- Two gripper jaws slide toward and away from each other. This lever links them, so that they move equally and stay centred.
- Pivot: a fixed steel stud, 19.94 mm diameter, with 8.2 mm between its 40 mm shoulder and a 28 mm washer.
- Jaw pins: 8 mm steel, one each side, 80 mm from the pivot in the neutral position. Each moves square to the line between them, from -10 to +20 mm, in opposite senses.
- Worst case: one jaw sticks on opening and the other's cylinder pushes its pin with 1,180 N.
- Runs dry, in food dust, several times a minute.
- 30 a year.

Since the pins travel in straight lines and the lever swings, their distance from the pivot grows from 80 to 82.5 mm. Each end is therefore an open fork. The arms reach 90 mm, so a pin never leaves its slot. The slots are 8.2 mm wide, which leaves 0.2 mm of play.

Phosphor bronze stands slow running on the steel stud and pins without a separate bush; its wear when dry is to be tested. Plate 8 mm thick leaves 0.2 mm on the stud. The 20 mm bore is drilled and reamed. The laser cuts the outline and leaves the slots 1 mm narrow; they are then milled to 8.2 mm, since a laser cut through 8 mm plate can be out by as much as the pin's play.

The arm is 22 mm wide, so each fork cheek is 6.9 mm. With the jaws fully open the lever stands at 14°, so the slot takes 1,180 / cos 14° = 1,220 N. With this acting 7.6 mm from the slot's end, a cheek bends with 9,270 / 63.5 = 146 MPa, the lever's highest stress. Round the bore the lever swells to a 32 mm hub. There 1,220 N x 82.5 mm on a section modulus of 1,030 mm³ gives 98 MPa. Just outside the hub the plain arm takes 1,220 x 71 / 645 = 134 MPa. Soft phosphor bronze yields near 150 MPa, which is too close, so the plate must be cold-rolled, with a yield strength of at least 250 MPa.

The model, in OpenSCAD:

```openscad
// Rocker. A fork at each end takes the pin of one jaw.

$fn = 96;

ROCKER_R = 80;
ROCKER_T = 8;
ROCKER_HUB_D = 32;
ROCKER_BORE = 20;
ROCKER_PIN = 8;
TONGUE_W = 24;

module rounded_rectangle(length, width, r) {
    offset(r = r)
        square([length - 2 * r, width - 2 * r], center = true);
}

module slot(spacing, d) {
    hull()
        for (x = [-spacing / 2, spacing / 2])
            translate([x, 0])
                circle(d = d);
}

linear_extrude(ROCKER_T)
    difference() {
        union() {
            rounded_rectangle(2 * ROCKER_R + 20, TONGUE_W - 2, 2);
            circle(d = ROCKER_HUB_D);
        }
        for (a = [0, 180])
            rotate(a)
                translate([ROCKER_R + 9, 0])
                    slot(20, ROCKER_PIN + 0.2);
        circle(d = ROCKER_BORE);
    }
```
